- The shaft that carries and turns one control plane of an underwater vehicle. Four per vehicle, 16 a year.
- Along its axis from the steering lever's inner face: lever hub 0 to 69 mm; bushes 101 to 151 and 195 to 245; a seal up to 255; the plane's socket 262 to 434.
- All bores follow the stock's diameter. Hub and socket can be worked to suit the way they are held.
- Lift: 7,900 N, acting 562 mm along the axis and 85 mm ahead of it.
- If the plane jams, the lever can put in 3.3 kN·m.
- It turns ±25°, in sea water outboard of the seal.

At the outer bush's centre the lift has a 342 mm arm, so the stock is bent with 2.7 kN·m. A 60 mm bar sees 128 MPa there, and a 50 mm one would see 220. The outer half is always wet, so the bar is stainless. I chose duplex 2205, which yields at about 450 MPa, because 316 yields at about 205, too little for a jam, as the first plane hole shows below.

The stock is a plain bar, 432 mm long, turned to 59.92 mm to run in the bushes. One diameter throughout lets it slide through bushes, seal and hub.

Three 20 mm cross-holes at 331, 369 and 407 mm pin the plane on. One at 34.5 mm pins the lever, and a jam puts 55 kN on each of that pin's two shear planes (3.3 kN·m / 60 mm).

The first plane hole is the weakest section. If the socket bears at its two ends, bending gives about 140 MPa there, so I want a load test on it.

A jam under full lift adds 109 MPa of shear at that hole (3.3 kN·m on a net 30,300 mm³). Together they make √(140² + 3 × 109²) = 235 MPa, 15% past the yield of 316, but little more than half that of 2205. A 50 mm bar of 2205 would see √(285² + 3 × 205²) = 455 MPa there, just past its yield, so the stock is 60. The load test should put on both loads at once.

The model, in FreeCAD:

```python
"""Plane stock. z runs outward from the hull's axis; the lever's inner face, the brief's 0, lies at z = 369."""

import FreeCAD as App
import Part
from FreeCAD import Vector

RUN = 0.08  # a running fit, taken off the shaft
PLANE_ROOT = (631, -184, 240, 88)
STOCK_D = 60
STOCK_END = 170
STOCK_PIN_D = 20
STOCK_PIN_Z = (700, 738, 776)
TILLER_Z = (369, 438)
TILLER_PIN_Z = sum(TILLER_Z) / 2
PORT = Vector(0, 1, 0)


def drill(shape, places, d, depth):
    """Holes inward from each place on the port side; they start a little outside it, for curved faces."""
    return shape.cut([Part.makeCylinder(d / 2, depth + 3, at + PORT * 3, -PORT) for at in places])


def make_plane_stock():  # of duplex 2205: in a jam under full lift, 316 would yield at the first plane hole
    length = PLANE_ROOT[0] + STOCK_END - TILLER_Z[0]
    stock = Part.makeCylinder((STOCK_D - RUN) / 2, length, Vector(0, 0, TILLER_Z[0]))
    stock = stock.makeChamfer(1, [e for e in stock.Edges if isinstance(e.Curve, Part.Circle)])
    stock = drill(stock, [Vector(0, STOCK_D / 2, z) for z in STOCK_PIN_Z], STOCK_PIN_D, STOCK_D)
    return drill(stock, [Vector(0, STOCK_D / 2, TILLER_PIN_Z)], 20, STOCK_D)


result = make_plane_stock()
Part.show(result)
```
